The front of a rack battery module is covered by two bezel halves; this is the left. Air passes through it to cool a charger, and service staff pull it off to reach the batteries. Datum: the centre of the 433 x 132 mm front, on the face of the case frame; x to the right, y up, z forwards.

- It covers x from -216.5 to the joint with the other half at 11.45.
- A 1.2 mm steel plate lies on the datum plane and ends at least 3 mm inside the outline; its upper and lower edges turn 8 mm forwards. It has 3.8 mm holes at x -167.1 and -30.6, y 0, and windows 6 wide x 5 high at x -176.9 and -40.4, centred at y ±35.7. There is free space behind the windows.
- A battery grip behind the bezel reaches z 22, between x -155 and -49.
- Removal by hand with under 50 N, without a tool.
- No finger may pass through, and a badge needs a flat 25 x 44 mm at the left end.
- 2,000 a year.

Grille, locators and springs in one piece mean a moulding: ABS V0 with 2.5 mm walls and 1° draft. The grip sets the depth. After its 22 mm come 1.7 of air, a 1.8 baffle and an 8.5 grille, 34 mm in all.

Eight columns of bowed louvres leave gaps of about 4.2 mm, too narrow for a finger. A 14 mm baffle behind each 25.3 mm column hides only the middle of what lies behind; air goes round both its edges, where about 5.5 mm a side stays open to a straight look. The first column is interrupted for the badge.

Two pointed pins, longer than the latches, find the round holes first. Four arms then snap into the windows. Each barb moves 0.8 mm on a 26 mm arm, so the strain is about 1.5 x 2.9 x 0.8/26² = 0.5 %, low enough for repeated use. The barbs' backs slope at nearly 60°, so a straight pull frees them; the force is to be tested.

A scoop 76 mm long in the left end gives the fingers a hold. It needs a slide in the mould.

The part in build123d (millimetres):

```python
"""Left bezel."""

from functools import cache
from build123d import *

W = 433
H = 132
T = 1.2
BEZEL = 34
CELL, RIB, WIDE_RIB = 25.3, 2, 4.2
RIBS = [RIB] * 7 + [WIDE_RIB, WIDE_RIB, RIB, RIB, WIDE_RIB, RIB, RIB]
FIELD_W = (len(RIBS) + 1) * CELL + sum(RIBS)
COLUMNS = [(CELL - FIELD_W) / 2 + i * CELL + sum(RIBS[:i]) for i in range(len(RIBS) + 1)]
SEAM = (COLUMNS[7] + COLUMNS[8]) / 2
ROWS, PITCH, BAR, BOW = 15, 7.9, 3.7, 2.2
FIELD_H = ROWS * PITCH + BAR
WALL, GRILLE, DRAFT = 2.5, 8.5, 1
GRILLE_Z = BEZEL - GRILLE
BAFFLE_W, BAFFLE_T = 14, 1.8
BADGE_H, STRIP_H = 44, 8.2
SCOOP_L, SCOOP_W, SCOOP_DEEP, SCOOP_Z = 76, 14.5, 3, BEZEL - 7.5
BEZEL_SCREWS = [((COLUMNS[-2] + COLUMNS[-1]) / 2, s * 6 * PITCH) for s in (-1, 1)]
BEZEL_SEAT = BEZEL - 6
PINS = [(COLUMNS[i], 0) for i in (1, 6, 9, 13)]
LATCH_W, LATCH_T, BARB, LATCH_Y = 4.6, 2.6, 0.8, 4.5 * PITCH + BAR / 2
LATCH_EDGE = 0.8
BARB_FOOT, BARB_TIP = 0.25, -0.5  # the back of a barb is nearly 60 degrees steep
LATCHES = [(COLUMNS[i] + side * (CELL + BAFFLE_W) / 4, s) for i, side in ((1, -1), (6, -1), (8, 1)) for s in (-1, 1)]
CUT = Mode.SUBTRACT


def seats(points, z=0, on=Location()):
    return [on * Pos(x, y, z) for x, y in points]


FLIP = Rot(180, 0, 0)


def louvre_field():
    """Where the grille has its full depth; the border and the two label pads are cored out from behind."""
    with BuildSketch() as s:
        Rectangle(FIELD_W + 2 * RIB, FIELD_H - BAR)
        with Locations((COLUMNS[0] - WALL, 0)):
            Rectangle(CELL + 2 * WALL, BADGE_H - 2 * WALL, mode=CUT)
        with Locations((BEZEL_SCREWS[0][0] + WALL, (STRIP_H - FIELD_H) / 2)):
            Rectangle(2 * (CELL + WALL), STRIP_H + RIB, mode=CUT)
    return s.sketch


def bezel_hollow():
    with BuildPart() as p:
        with BuildSketch():
            Rectangle(W - 2 * WALL, H - 2 * WALL)
        extrude(amount=GRILLE_Z, taper=DRAFT)
        with BuildSketch(Plane.XY.offset(GRILLE_Z)):
            Rectangle(W - 2 * WALL - 5, H - 2 * WALL - 1.5)
            add(louvre_field(), mode=CUT)
        extrude(amount=GRILLE - BAR, taper=DRAFT)
    return p.part


@cache
def louvre_column(low, high):
    """The air in one column of bowed louvres."""
    with BuildPart() as bars:
        with BuildSketch(Plane.XY.offset(GRILLE_Z)), GridLocations(0, PITCH, 1, ROWS + 1):
            Rectangle(CELL + 1, BAR)
        extrude(amount=GRILLE, taper=DRAFT)
        with BuildSketch(Plane.XZ):
            with BuildLine():
                arc = SagittaArc((-CELL / 2, BEZEL - WALL), (CELL / 2, BEZEL - WALL), BOW)
                Polyline(arc @ 1, (CELL / 2, 0), (-CELL / 2, 0), arc @ 0)
            make_face()
        extrude(amount=H, both=True, mode=Mode.INTERSECT)
    with BuildPart() as p:
        with BuildSketch(Pos(0, (low + high) / 2, BEZEL) * FLIP):
            Rectangle(CELL, high - low)
        extrude(amount=GRILLE, taper=DRAFT)
        add(bars.part, mode=CUT)
    return p.part


def latch():
    """An arm with a sloped barb, which lets go at a pull; sections are (z, width, back, front)."""
    with BuildPart() as p:
        for z, w, back, front in ((GRILLE_Z, LATCH_W, -LATCH_T - 0.3, 0), (BARB_FOOT, 4, -2, LATCH_EDGE - 0.4),
                                  (BARB_TIP, 4, -2, LATCH_EDGE + BARB), (-3.2, 3.6, -1.8, -0.4)):
            with BuildSketch(Plane.XY.offset(z)), Locations((0, (back + front) / 2)):
                Rectangle(w, front - back)
        loft(ruled=True)
    return p.part


def latch_places(side):
    return [Pos(x, s * LATCH_Y) * Rot(0, 0, 90 - 90 * s) for x, s in LATCHES if (x - SEAM) * side > 0]


def scoop(side):
    """The air in the finger scoop at one end."""
    with BuildPart() as p:
        with BuildSketch(Plane((side * W / 2, 0, 0), x_dir=(0, -side, 0), z_dir=(-side, 0, 0))):
            with BuildLine():
                arc = SagittaArc((-SCOOP_L / 2, SCOOP_Z), (SCOOP_L / 2, SCOOP_Z), -SCOOP_W)
                Line(arc @ 1, arc @ 0)
            make_face()
        extrude(amount=SCOOP_DEEP, taper=3)
    return p.part


def turned(*profile):
    with BuildPart() as p:
        with BuildSketch(Plane.XZ):
            Polygon((0, profile[0][1]), *profile, (0, profile[-1][1]), align=None)
        revolve()
    return p.part


side = -1

def own(items):
    return [item for item in items if (item[0] - SEAM) * side > 0]

top = FIELD_H / 2
columns = own([(COLUMNS[0], -top, -BADGE_H / 2), (COLUMNS[0], BADGE_H / 2, top)]
              + [(x, -top, top) for x in COLUMNS[1:-2]] + [(x, STRIP_H - top, top) for x in COLUMNS[-2:]])
with BuildPart() as p:
    with BuildSketch():
        RectangleRounded(W, H, 1.8)
    extrude(amount=BEZEL, taper=DRAFT)
    fillet(p.edges().group_by(Axis.Z)[-1], 0.8)
    add(bezel_hollow(), mode=CUT)
    split(bisect_by=Plane(Pos(SEAM + side * 0.25, 0) * Rot(0, side * 90.6, 0)))
    with BuildSketch(Pos(side * (W / 2 - 3), 0, GRILLE_Z) * FLIP):  # pad behind the scoop
        Rectangle(3.4, SCOOP_L + 4)
    extrude(amount=GRILLE_Z - SCOOP_Z + SCOOP_W + WALL, taper=DRAFT)
    add(scoop(side), mode=CUT)
    add([Pos(x, 0) * louvre_column(low, high) for x, low, high in columns], mode=CUT)
    with BuildPart():
        with BuildSketch(Plane.XY.offset(GRILLE_Z)):  # a baffle behind each column
            for x, low, high in columns:
                with Locations((x, (low + high) / 2)):
                    Rectangle(BAFFLE_W, high - low + 1)
            add(louvre_field(), mode=Mode.INTERSECT)
        extrude(amount=-BAFFLE_T)
        for place in seats(own(PINS)):  # pointed, and longer than the latches
            add(place * turned((0.6, -5.2), (1.6, -1), (2, GRILLE_Z - BAFFLE_T)))
        with Locations(*latch_places(side)):
            add(latch())
        for place in seats(own(BEZEL_SCREWS)):
            add(place * turned((3.5, T), (3.8, GRILLE_Z), (5.65, GRILLE_Z), (5.5, BEZEL)))
    for place in seats(own(BEZEL_SCREWS)):
        add(place * turned((2, T), (1.7, BEZEL_SEAT), (4, BEZEL_SEAT), (4.15, BEZEL)), mode=CUT)

result = p.part
```
